The part joins a drone's lift motor to the end of its arm; four an aircraft, 80,000 a year.
- Datum: where the arm's axis meets the rotor's axis; x outward along the arm, z up.
- Arm: carbon tube, 45 mm outside, ending at x -71. It has 5.1 mm holes in both sides at x -84, which set its roll.
- Motor: flat foot at z 42 with a 39 mm spigot, 2 mm long, and four M5 threads on a 54 mm circle, at 45 degrees to the arm. A shaft screw below needs a central opening. Three phase leads drop about 41 mm from the axis.
- Speed controller: hangs from four M3 screws at x -84 and -138, y ±21, its top at z -27.
- Lower cover: 140 mm rim at z 0, three M3 screws on a 74 mm radius at 0 and ±125 degrees.
- Thrust 309 N up, torque 17 N·m.
- Rain, spray and hosing.

Four neighbours meet here, so one casting replaces a stack of brackets. A380 die casting gives the thin dome, the tube socket and all the bosses in one shot. Only the deck, the spigot's recess and the socket are machined, and the holes are drilled in a jig.

The dome's wall is 3.2 mm at the rim and thins to 2.5 mm just below the deck, which is 5 mm thick. The deck has four windows between the motor's screws, and the phase leads pass through one of them.

The socket grips 79 mm of tube and ends in a shoulder. Its open end is slit and drawn in by two M4 screws, which suits a bore of 45.1 mm on a 45 mm tube. Two M5 screws enter the tube's sides. They fix its roll, and they sit where lift bends the tube least.

At the tube's end lift gives a moment of 309 N × 0.071 m = 22 N·m, and the motor's torque adds 17 N·m sideways. The sleeve joins the dome only above z 0. Taken by that half ring alone, 52.4 mm outside and 45.1 mm inside, the two make about 27 MPa in the sleeve, and A380 yields at about 160 MPa. Strength therefore does not set that wall. The sum does not cover the dome's own wall round the joint, which lift bends across its thickness. Before the die is cut, a finite-element analysis must give the stress there under 309 N and 17 N·m together. If it is over 80 MPa, half of yield, the wall must be thickened on the inside round the joint.

The model, in FreeCAD:

```python
"""Motor mount."""

import FreeCAD as App
import Part
from FreeCAD import Vector
from math import acos, cos, radians, sin, tan

POD_R = 70
POD_LUG_R = 74
POD_LUGS = (0, 125, -125)
DECK_Z, DECK_T, MOTOR_BOLT_R = 42, 5, 27
CLAMP_END, CLAMP_STOP, CLAMP_BORE = -150, -71, 45.1
CLAMP_BOLTS, CLAMP_BOLT_Z, MOUNT_PIN_X = (-139, -112), 31, -84
BEARING_Z = (40, 73)
HUB_D = 39
ESC_TOP = -27
ESC_SCREWS = [(x, y) for x in (-138, -84) for y in (-21, 21)]
X = Vector(1, 0, 0)
Y = Vector(0, 1, 0)
Z = Vector(0, 0, 1)
COARSE = {3: 0.5, 4: 0.7, 5: 0.8, 6: 1, 8: 1.25}


def slope(angle):
    return tan(radians(angle))


def ring(radius, angles):
    return [(radius * cos(radians(a)), radius * sin(radians(a))) for a in angles]


def four(radius):
    return ring(radius, (45, 135, 225, 315))


def rect(x0, x1, y0, y1):
    return [(x0, y0), (x1, y0), (x1, y1), (x0, y1)]


def outline(points, r=0.0, grow=0.0):
    """Wire through corners (x, y) or (x, y, radius), rounded by r and moved outward by grow."""
    corners = [Vector(p[0], p[1], 0) for p in points]
    sense = 1 if sum(a.cross(b).z for a, b in zip(corners, corners[1:] + corners[:1])) > 0 else -1
    arcs = []
    for k, corner in enumerate(corners):
        a = (corner - corners[k - 1]).normalize()
        b = (corners[(k + 1) % len(corners)] - corner).normalize()
        corner = corner + (a + b).cross(Z) * (sense * grow / (1 + a.dot(b)))
        radius, half = points[k][2] if len(points[k]) > 2 else r, acos(a.dot(b)) / 2
        radius = radius and max(radius + grow * (1 if a.cross(b).z * sense > 0 else -1), 0.3)
        if radius:
            middle = corner + (b - a).normalize() * (radius * (1 / cos(half) - 1))
            arcs.append((corner - a * (radius * tan(half)), middle, corner + b * (radius * tan(half))))
        else:
            arcs.append((corner, corner, corner))
    edges = []
    for k, arc in enumerate(arcs):
        edges.append(Part.LineSegment(arcs[k - 1][2], arc[0]).toShape())
        if (arc[0] - arc[2]).Length > 1e-6:
            edges.append(Part.Arc(*arc).toShape())
    return Part.Wire(edges)


def pad(points, z0, z1, r=0.0, draft=1.0):
    """A drafted extrusion that narrows from z0 to z1."""
    bottom = outline(points, r)
    top = outline(points, r, -abs(z1 - z0) * slope(draft))
    bottom.translate(Z * z0)
    top.translate(Z * z1)
    return Part.makeLoft([bottom, top], True, True)


def turned(profile, at=Vector(0, 0, 0), axis=Z):
    """A profile of (radius, height) revolved about the axis through at."""
    face = Part.Face(outline(profile))
    face.rotate(Vector(0, 0, 0), X, 90)
    solid = face.revolve(Vector(0, 0, 0), Z, 360)
    return solid.transformed(App.Placement(at, App.Rotation(Z, axis)).toMatrix())


def post(d, z0, z1, at=(0, 0), draft=1.0):
    """A round boss, d across at z0, that narrows toward z1."""
    return Part.makeCone(d / 2, d / 2 - (z1 - z0) * slope(draft), z1 - z0, Vector(at[0], at[1], z0))


def rod(d, z0, z1, axis=Z):
    return Part.makeCylinder(d / 2, z1 - z0, axis * z0, axis)


def around(feature, count, start=0.0):
    return [feature.rotated(Vector(0, 0, 0), Z, start + k * 360 / count) for k in range(count)]


def hole(at, along, d, depth, mouth=()):
    """The cutter for a hole, with the drill's point."""
    r = d / 2
    mouth = mouth or [(r, -0.5)]
    return turned([(0, -0.5), *mouth, (r, depth), (0, depth + 0.6 * r)], Vector(*at), along)


def tapped(at, along, size, depth):
    """A tapped hole, drilled three pitches past its thread."""
    lead = COARSE[size]
    d = round(size - lead, 1)
    return hole(at, along, d, depth + 3 * lead, [(size / 2, -0.5), (size / 2, depth), (d / 2, depth)])


def drilled(blank, holes, pockets=()):
    """The blank less its machined pockets and its holes."""
    piece = blank
    for pocket in pockets:
        piece = piece.cut(pocket).removeSplitter()
    return piece.cut(holes).removeSplitter()


MOUNT_ROOM = [(0, -30), (POD_R - 2.5, -30), (POD_R - 3.2, 0), (POD_R - 4.8, 12, 12), (53, DECK_Z - DECK_T, 3), (0, DECK_Z - DECK_T)]
MOUNT_CORE = [(0, CLAMP_END), (23.6, CLAMP_END), (22.3, CLAMP_END + 2.5), (21.4, CLAMP_STOP - 0.4), (19.8, CLAMP_STOP - 0.4), (19.4, -44), (0, -44)]
CLAMP_LUG = 7


def motor_mount_casting():
    piece = turned([(0, 0), (POD_R, 0), (POD_R - 1.6, 13, 14), (53, DECK_Z + 0.4, 2), (0, DECK_Z + 0.4)])
    clamp = turned([(0, CLAMP_END), (25.2, CLAMP_END), (26, CLAMP_END + 6), (26, -95), (26.5, -45), (0, -45)], axis=X)
    piece = piece.fuse(clamp).removeSplitter()
    lug = pad(rect(CLAMP_END + 3, CLAMP_BOLTS[1] + 8, -CLAMP_LUG - 0.13, CLAMP_LUG + 0.13), 20, CLAMP_BOLT_Z + 5.5, 2, 0.7)
    piece = piece.fuse(lug).removeSplitter()
    pins = [turned([(0, 20), (5.5, 20), (5.5, 29.9), (0, 30)], Vector(MOUNT_PIN_X, 0, 0), Y * way) for way in (1, -1)]
    piece = piece.fuse(pins).removeSplitter()
    piece = piece.fuse([post(7.5, ESC_TOP, -4, at, -1.5) for at in ESC_SCREWS]).removeSplitter()
    pod_lug = pad(rect(POD_R - 5, POD_LUG_R + 4.5, -4.5, 4.5), 0, 6, 4, 2)
    piece = piece.fuse([pod_lug.rotated(Vector(0, 0, 0), Z, a) for a in POD_LUGS]).removeSplitter()
    piece = piece.cut(turned(MOUNT_ROOM)).removeSplitter()
    piece = piece.cut(turned(MOUNT_CORE, axis=X)).removeSplitter()
    piece = piece.cut(pad(rect(CLAMP_END - 5, CLAMP_BOLTS[1] + 16, -1.6, 1.6), 20, 40, 1.5, -1)).removeSplitter()
    windows = [post(27, 30, 45, draft=-2), *around(pad(rect(-14, 14, 35, 46), 30, 45, 5, -2), 4)]
    return piece.cut(windows).removeSplitter()


MOUNT_HOLES = [*(hole((x, y, DECK_Z), -Z, 5.5, DECK_T + 1) for x, y in four(MOTOR_BOLT_R)),
               *(hole((x, CLAMP_LUG, CLAMP_BOLT_Z), -Y, 4.5, 2 * CLAMP_LUG + 1) for x in CLAMP_BOLTS),
               *(tapped((MOUNT_PIN_X, way * 30, 0), Y * -way, 5, 10) for way in (1, -1)),
               *(tapped((x, y, ESC_TOP), Z, 3, 9) for x, y in ESC_SCREWS),
               *(tapped((x, y, 0), Z, 3, 7.5) for x, y in ring(POD_LUG_R, POD_LUGS))]

seats = [rod(CLAMP_BORE, CLAMP_END - 1, CLAMP_STOP, X), rod(2 * POD_R, DECK_Z, DECK_Z + 2), rod(HUB_D + 0.1, BEARING_Z[0], DECK_Z + 1)]

result = drilled(motor_mount_casting(), MOUNT_HOLES, seats)
Part.show(result)
```
